The main outside plate of a front-door handle. It covers a 54 mm bore, carries the grip's upper end and houses the thumb drive. Heights are from the spindle axis (the bore's centre), depths from the door's face outward.

- Two 7 mm posts at ±19 mm, height 0, pull it to the door; their M5 studs reach depth 9.7.
- Cover plate: depth 2.7 to 3.9, with M3 screws at ±10, height 50, reaching depth 10.7.
- Rack, 2 mm thick: depth 4.1 to 6.1, slides up 6.4 mm and rests on the post fixings. Its stem, 12.8 mm wide, reaches height 53 between the springs.
- Two 5.5 mm springs at ±10, depth 5.1, between heights 26 and 46.
- Thumbpiece, 11.4 mm wide, rocks 28° on a 3 x 24 mm pin at height 11.5, depth 7.7. Pin load: 390 N down.
- Grip: M5 screw from behind at height -19, pulling 270 N outward.
- Another plate begins at height 104.
- Outdoors, satin nickel look; 50,000 a year.

The plate needs a smooth show face and many small seats behind it, so it is a zinc die casting, plated satin nickel. It is an egg 76 mm wide and 104 mm tall with 2 mm walls, which thin to 0.9 mm at the outer step near the top; zinc still fills that. Its lower rim lands just outside the bore, and the tall upper part houses the springs.

All inner features rise from the face along the die's draw, with 2° of draft. The post bosses are 9 mm and tapped M5, 7.8 mm deep. With a depth of 15.5 mm, 1.3 mm of metal stays in front of the drill's point. Ribs tie the bosses to the rim, which takes the posts' pull to the door. The ribs' outer ends are trimmed to stay 1 mm inside the plate's outer surface. Left straight, 34.5 mm from the centre, they would break through the plate's side from depth 10 on and stand out by up to 1.3 mm, which would spoil the show face.

Narrow rails support the rack 0.1 mm from its face. The pin's beds are open toward the door, so the pin drops in and the rack then covers it. Over 5.7 mm each side, 390 / (2 x 5.7 x 3) = 11 MPa. The 12 x 14.1 mm window leaves the thumbpiece 0.3 mm a side.

CAD program (CadQuery, mm):

```python
"""Escutcheon. The origin is on the spindle axis at the door's face; y is negative outward, so a depth is -y."""

from math import radians, tan
import cadquery as cq

WALL, DRAFT = 2, 2  # die castings
ESC_MID, ESC_FACE, WINDOW_W, WINDOW_Z = 14, -15.5, 12, (0.9, 15)
ESC_ROWS = [(0, 38, 75, -29), (-7, 37.7, 74.6, -28.7), (-10, 37.2, 72.5, -28.5), (-12, 36.4, 68, -28), (-13, 36.3, 67.9, -27.9), (ESC_FACE, 36.2, 67.8, -27.8)]
ESC_ROOM = [(0, 36, 73, -27), (-7, 35.5, 72.3, -26.5), (ESC_FACE + WALL, 34.2, 65, -25.8)]
NECK_SCREW_Z = -19
PIVOT_Y = -7.7
PIVOT_Z = 11.5
PIVOT_D = 3
PIVOT_L = 24
COVER_Y = -3.9
RACK_Y = -6.1
RACK_T = 2
POST_X = 19
BOSS_D = 9
BOSS_THREAD = 7.8
POSTS = [(POST_X, 0), (-POST_X, 0)]
SPRING_X = 10
SPRING_Z = 26
SPRING_D = 5.5
SPRING_L = 20
COVER_SCREWS = [(s * SPRING_X, SPRING_Z + SPRING_L + 4) for s in (1, -1)]
CORE_DRILL = {3: 2.5, 4: 3.3, 5: 4.2}


def front(y, x=0, z=0):
    """Workplane (x, z) at y; it extrudes toward the viewer."""
    return cq.Workplane("XZ", origin=(x, y, z))


def turned(*profile):
    """Round body about y from (radius, y) corners."""
    return cq.Workplane("XY").polyline(profile).close().revolve(360, (0, 0), (0, 1))


def peg(d, y0, y1):
    """Boss from y0, widening by the draft to y1."""
    return turned((0, y0), (d / 2, y0), (d / 2 + abs(y1 - y0) * tan(radians(DRAFT)), y1), (0, y1))


def tapped(d, depth, y):
    """A blind metric thread from y toward the viewer, drilled 1.6 pitches deeper."""
    core = CORE_DRILL[d]
    end = y - depth - 1.6 * (d - core)
    return turned((0, y), (d / 2, y), (d / 2, y - depth), (core / 2, y - depth),
                  (core / 2, end), (0, end - core / 2 * tan(radians(31))))


def rib(y, amount, u0, u1, v0, v1):
    """Rectangular rib from y toward the viewer, widening by the draft."""
    w, h = abs(u1 - u0), abs(v1 - v0)
    grow = 2 * amount * tan(radians(DRAFT))
    return (
        front(y, (u0 + u1) / 2, (v0 + v1) / 2)
        .rect(w, h)
        .workplane(offset=amount)
        .rect(w + grow, h + grow)
        .loft()
    )


def egg(mid, rows):
    """Body through egg outlines, each of two half ellipses."""
    outlines = [
        front(y)
        .moveTo(half, mid)
        .ellipseArc(half, top - mid, 0, 180)
        .ellipseArc(half, mid - bottom, 180, 360)
        .close()
        .val()
        for y, half, top, bottom in rows
    ]
    return cq.Workplane(obj=cq.Solid.makeLoft(outlines, True))


floor = ESC_FACE + WALL
plate = egg(ESC_MID, ESC_ROWS).faces("<Y").edges().fillet(1.5)
plate = plate.cut(egg(ESC_MID, ESC_ROOM))
within = egg(ESC_MID, [(y, half - 1, top - 1, bottom + 1) for y, half, top, bottom in ESC_ROWS])  # keeps the ribs' ends 1 mm inside the show side

for x, z in POSTS:
    plate = plate.union(peg(BOSS_D, COVER_Y, floor - 1).translate((x, 0, z)))

for s in (1, -1):  # spring seat, rack rail, rib from the post to the rim and spring bed
    for y, sizes in ((COVER_Y, (s * 6.8, s * 13.4, SPRING_Z + SPRING_L, SPRING_Z + SPRING_L + 7.5)), (RACK_Y - 0.1, (s * 8.5, s * 11.5, -14, SPRING_Z - 1)),
                     (COVER_Y - 0.3, (s * POST_X, s * (ESC_ROOM[0][1] - 1.5), -1.3, 1.3)),
                     (RACK_Y + RACK_T / 2 - SPRING_D / 2 - 0.2, (s * 9, s * 11, SPRING_Z - 2, SPRING_Z + SPRING_L + 1))):
        plate = plate.union(rib(y, y - floor + 1, *sizes).intersect(within))

# rail under the rack's stem
plate = plate.union(rib(RACK_Y - 0.1, RACK_Y - floor + 1, -1, 1, SPRING_Z + 10, SPRING_Z + SPRING_L + 7))

for s in (1, -1):  # beds for the pivot pin, which drops in between their ends
    plate = plate.union(rib(PIVOT_Y + 0.7, PIVOT_Y + 1.7 - floor, s * 6.3, s * (PIVOT_L / 2 + 2), PIVOT_Z - 3.2, PIVOT_Z + 3.2))
plate = plate.cut(
    cq.Workplane("YZ")
    .center(PIVOT_Y + 2, PIVOT_Z)
    .slot2D(4 + PIVOT_D + 0.2, PIVOT_D + 0.2)
    .extrude(PIVOT_L / 2 + 0.2, both=True)
)

window = (
    front(floor, 0, sum(WINDOW_Z) / 2)
    .rect(WINDOW_W, WINDOW_Z[1] - WINDOW_Z[0])
    .extrude(WALL)
    .edges("|Y")
    .fillet(0.4)
)
plate = plate.cut(window).cut(front(floor, 0, NECK_SCREW_Z).circle(5.5 / 2).extrude(WALL))

for d, places in ((5, POSTS), (3, COVER_SCREWS)):
    for x, z in places:
        plate = plate.cut(tapped(d, BOSS_THREAD, COVER_Y).translate((x, 0, z)))

result = plate
```
